Three jaws of a hand-closed chuck move radially, each carried by a piece under the chuck's 12 mm cover plate: 360 a year, all three alike.

Radii are from the chuck's centre, with the jaws 30 mm from their inner stop. The plate has a slot 20.2 mm wide with round ends, from radius 109.9 to 540.1. The travel is 30 mm inward and 50 mm outward, and the slot's ends stop it. Above the plate lies the jaw bar, 35 mm wide, with M10 threads at radii 200, 280, 360 and 440. Below, links run 12.2 mm under the plate. A link's pivot, 23.95 mm in diameter, is held at radius 158 by an M10 screw from below and needs a recess. One of the three also takes a drive block, located by a 16 mm dowel at radius 320.

A jaw grips with 4.5 kN up to 115 mm above the plate. On the driven piece the block pushes with 13.5 kN, 37 mm under the plate, and the link passes on 10.2 kN, up to 28° aslant.

The jaw tries to tip, so the slide must be long and hold the plate from below. It is a T in section, milled from bright C45 flat: a base 350 × 45 × 12 mm with a tongue 20 mm wide on top, rounded at its ends to meet the slot's.

350 mm is the slot's 430 less the 80 mm of travel. The base reaches about 12 mm under the plate on each side. On the driven slide the tipping is at most 4.5 × 0.127 + 13.5 × 0.037 = 1.07 kN m, which gives 3.1 kN over the length.

The tongue is 12.15 mm high. The jaw bar is screwed hard onto it, and 0.15 mm is left for the plate to slide in, with no adjustment.

Four M10 counterbores, 10.5 mm deep, sink the screw heads, so that screws 30 mm long reach 16 mm into the jaw bar. The pivot's recess is 24 mm wide and 3.5 mm deep. The 2.5 mm between the chamfers take the link's force at 170 MPa, so its screw is not sheared. Every slide has the dowel hole, which keeps them alike.

The model, in CadQuery:

```python
"""Jaw slide."""

import cadquery as cq

LEAD_IN = 0.5
M10_CLEAR = 11
M10_SINK = 18
FACE_T = 12
SLIDE_FROM = 140
SLIDE_TO = 490
SLIDE_W = 45
TONGUE_W = 20
SLIDE_T = 12
SLIDE_SCREWS = (200, 280, 360, 440)
LINK_PIN = 158
PIVOT_D = 24
PIVOT_SUNK = 3.5
YOKE_DOWEL = 16
YOKE_DOWEL_AT = 320


def head_depth(m):
    return m + 0.5


underside = cq.Workplane(cq.Plane(origin=(0, 0, 0), xDir=(1, 0, 0), normal=(0, 0, -1)))

slide = cq.Workplane("XY", origin=(SLIDE_FROM, 0, 0)).box(
    SLIDE_TO - SLIDE_FROM, SLIDE_W, SLIDE_T, centered=(False, True, False)
)
tongue = (
    cq.Workplane("XY", origin=((SLIDE_FROM + SLIDE_TO) / 2, 0, SLIDE_T))
    .slot2D(SLIDE_TO - SLIDE_FROM, TONGUE_W)
    .extrude(FACE_T + 0.15)
)
slide = slide.union(tongue)

# Fitted bores from below, with their lead-ins
slide = (
    slide.copyWorkplane(underside)
    .pushPoints([(YOKE_DOWEL_AT, 0)])
    .hole(YOKE_DOWEL, FACE_T + 2)
)
slide = (
    slide.copyWorkplane(underside)
    .pushPoints([(LINK_PIN, 0)])
    .cboreHole(10, PIVOT_D, PIVOT_SUNK)  # M10
)
slide = slide.faces("<Z").edges("%CIRCLE").chamfer(LEAD_IN)

slide = (
    slide.copyWorkplane(underside)
    .pushPoints([(x, 0) for x in SLIDE_SCREWS])
    .cboreHole(M10_CLEAR, M10_SINK, head_depth(10))
)

result = slide
```
